When a robot's wrist is put together, its cast fork slides on square to the bend axis, so neither the fork nor the gear unit may have anything standing proud between them; this piece then centres the fork on the unit before the screws go in. The gear's output face has a recess of 42 mm diameter and 3 mm depth with an M5 thread at its centre, and the fork's cheek, 11 mm thick there, has a 42 mm through bore. A cap with a 30 mm boss is later screwed into that thread and bears on this piece, level with the outer end of that bore. Screws on a 54 mm circle carry the torque, so it bears only the fork's weight, about 5 kg; 1,000 a year.

A loose plug, pushed in from outside once the fork is in place, does what a fixed spigot can't. It has to fill both bores, so it is 11 + 3 = 14 mm long and ends level with the cheek's bore, where the cap's boss holds it in.

The diameter is 41.98 mm in 42 mm bores. That slides by hand and centres the fork to about a hundredth or two. Both outer edges are broken by 0.5 mm, so it finds the second bore without catching.

Five kilograms is nothing for a disc this size, so I turn it from 6061 aluminium bar and leave it bare. A 5.5 mm hole through the middle passes the cap's M5 screw. The rest stays solid: the piece weighs only about 50 g, and the cap's boss needs a face to bear on.

The part in build123d (millimetres):

```python
"""Cheek bush. z points out of the cheek, and z = 0 is the cheek's outside: the piece's outer end, level with the bore's, lies 10 mm below it at z = -10, and its end in the gear's recess at z = -24."""

import math
from collections import namedtuple
from build123d import *

UP, DOWN = (Align.CENTER, Align.CENTER, Align.MIN), (Align.CENTER, Align.CENTER, Align.MAX)
CENTRE = ((0, 0),)
Facing = namedtuple("Facing", "name plane d cored points", defaults=(0, CENTRE))
Spigot = namedtuple("Spigot", Facing._fields, defaults=(CENTRE,))
Milled = namedtuple("Milled", "name plane length width points", defaults=(CENTRE,))
Seat = namedtuple("Seat", "name plane d depth cored lead", defaults=(0, 0))
BackFace = namedtuple("BackFace", "name plane d depth bore")
Undercut = namedtuple("Undercut", "name plane radius arc d depth")
Slot = namedtuple("Slot", "name plane points length width depth")
DowelSlot = namedtuple("DowelSlot", Slot._fields)
Track = namedtuple("Track", "name plane radius arc width depth corner")
Notch = namedtuple("Notch", "name plane length")
Tapped = namedtuple("Tapped", "name plane points d depth pitch", defaults=(None,))


def polar(r, angle, about=(0, 0)):
    return about[0] + r * math.cos(math.radians(angle)), about[1] + r * math.sin(math.radians(angle))


def bolt_circle(d, count, start=None):
    return tuple(polar(d / 2, (180 / count if start is None else start) + 360 * k / count) for k in range(count))


SKIM = 9  # a facing cut clears this height
BACK_FACE_WIDTH = 5
PITCH = {3: 0.5, 4: 0.7, 5: 0.8, 6: 1, 8: 1.25, 10: 1.5, 12: 1.75}
CLEAR = {3: 3.4, 4: 4.5, 5: 5.5, 6: 6.6, 8: 9, 10: 11, 12: 13.5, 20: 22}
SLIP = 0.04  # off the diameter of a pilot or a bonded seat
LEAD = 0.5
NOTCH_DEPTH = 1
Reducer = namedtuple("Reducer", "flange thick pilot depth body out_d out_z screw holes out_screw out_holes out_thread bore ratio")
BEND = Reducer(100, 32, 66, 3, 82, 66, 39, 4, bolt_circle(91, 10), 5, bolt_circle(54, 8), 10, 0, 80)
HEAD_BOTTOM = -37
CHEEK_Z = (-97, -78)
CHEEK_FACE = HEAD_BOTTOM - BEND.out_z
CAP_SPIGOT = 42
CHEEK_RECESS = 10


def outline(points, plane=Plane.XZ):
    """A closed sketch through the points; a third number rounds that corner."""
    with BuildSketch(plane) as sketch:
        with BuildLine():
            Polyline(*[p[:2] for p in points], close=True)
        make_face()
        for x, y, radius in (p for p in points if len(p) == 3):
            fillet(sketch.vertices().sort_by_distance((x, y, 0))[0], radius)
    return sketch.sketch


def turned(profile, plane=Plane.XY):
    """The profile (radius, height) revolved about the plane's normal."""
    with BuildPart() as part:
        revolve(outline(profile), Axis.Z)
    return plane * part.part


def sleeve(bore, d, z0, z1, lead=0):
    """The profile of a plain ring, its outer edges broken."""
    outer = [(d / 2 - lead, z0), (d / 2, z0 + lead), (d / 2, z1 - lead), (d / 2 - lead, z1)] if lead else [(d / 2, z0), (d / 2, z1)]
    return [(bore / 2, z0), *outer, (bore / 2, z1)]


def wrap(circles):
    """A band round circles (x, y, radius), given anticlockwise: each circle with the angles at which the band meets and leaves it."""
    ways = [math.degrees(math.atan2(b[1] - a[1], b[0] - a[0]) - math.acos((a[2] - b[2]) / math.dist(a[:2], b[:2]))) for a, b in zip(circles, [*circles[1:], circles[0]])]
    return [(circle, ways[k - 1], ways[k]) for k, circle in enumerate(circles)]


def hull(circles, plane=Plane.XY):
    """A sketch of arcs and tangents round the circles."""
    with BuildSketch(plane) as sketch:
        with BuildLine():
            for (a, meets, leaves), b in zip(wrap(circles), [*circles[1:], circles[0]]):
                CenterArc(a[:2], a[2], meets, (leaves - meets) % 360)
                Line(polar(a[2], leaves, a), polar(b[2], leaves, b))
        make_face()
    return sketch.sketch


def curved_slot(radius, arc, width, plane=Plane.XY):
    with BuildSketch(plane) as sketch:
        SlotArc(Edge.make_circle(radius, start_angle=-arc, end_angle=arc), width)
    return sketch.sketch


def sector(inner, outer, arc, corner=0, plane=Plane.XY):
    """A part of a ring, so many degrees to each side of x, its corners rounded."""
    with BuildSketch(plane) as sketch:
        with BuildLine():
            for radius, side in ((inner, 1), (outer, -1)):
                CenterArc((0, 0), radius, -arc, 2 * arc)
                Line(polar(inner, side * arc), polar(outer, side * arc))
        make_face()
        if corner:
            fillet(sketch.vertices(), corner)
    return sketch.sketch


def machine(features):
    """Cuts the features from the part that is being built."""
    for f in features:
        if isinstance(f, Seat):
            mouth = [(f.d / 2, -f.lead), (f.d / 2 + f.lead + 0.2, 0.2)] if f.lead else [(f.d / 2, 0.2)]
            add(turned([(0, -f.depth), (f.d / 2, -f.depth), *mouth, (0, 0.2)], f.plane), mode=Mode.SUBTRACT)
        elif isinstance(f, BackFace):
            with Locations(f.plane.offset(-f.depth)):
                Cylinder(f.d / 2, BACK_FACE_WIDTH, align=DOWN, mode=Mode.SUBTRACT)
        elif isinstance(f, Track):
            extrude(sector(f.radius - f.width / 2, f.radius + f.width / 2, f.arc, f.corner, f.plane), -f.depth, mode=Mode.SUBTRACT)
        elif isinstance(f, Undercut):
            extrude(curved_slot(f.radius, f.arc, f.d, f.plane.offset(-f.depth)), -BACK_FACE_WIDTH, mode=Mode.SUBTRACT)
        elif isinstance(f, Notch):
            vee = outline([(0, -NOTCH_DEPTH), (2 * NOTCH_DEPTH, NOTCH_DEPTH), (-2 * NOTCH_DEPTH, NOTCH_DEPTH)], Plane(f.plane.origin, f.plane.y_dir, f.plane.x_dir))
            extrude(vee, f.length / 2, both=True, mode=Mode.SUBTRACT)
        elif isinstance(f, (Slot, DowelSlot)):
            reach = (f.length - f.width) / 2
            for x, y in f.points:
                extrude(hull([(x - reach, y, f.width / 2), (x + reach, y, f.width / 2)], f.plane), -f.depth, mode=Mode.SUBTRACT)
        else:
            with Locations(*[f.plane.location * Pos(*p) for p in f.points]):
                if isinstance(f, (Facing, Spigot)):
                    add(turned(sleeve(f.cored, f.d, 0, SKIM)), mode=Mode.SUBTRACT)
                elif isinstance(f, Milled):
                    Box(f.length, f.width, SKIM, align=UP, mode=Mode.SUBTRACT)
                elif isinstance(f, Tapped):
                    pitch = f.pitch or PITCH[f.d]
                    core, end = (f.d - pitch) / 2, -f.depth - 2 * pitch
                    add(turned([(0, end), (core, end), (core, -f.depth), (f.d / 2, -f.depth), (f.d / 2, 1), (0, 1)]), mode=Mode.SUBTRACT)
                else:
                    add(turned(sleeve(0, f.d, -f.depth, 1)), mode=Mode.SUBTRACT)


CHEEK_BUSH = sleeve(CLEAR[5], CAP_SPIGOT - SLIP / 2, CHEEK_Z[0] - CHEEK_FACE - 3, -CHEEK_RECESS, LEAD)
profile = CHEEK_BUSH
features = ()

with BuildPart() as piece:
    revolve(outline(profile), Axis.Z)
    machine(features)

result = piece.part
```
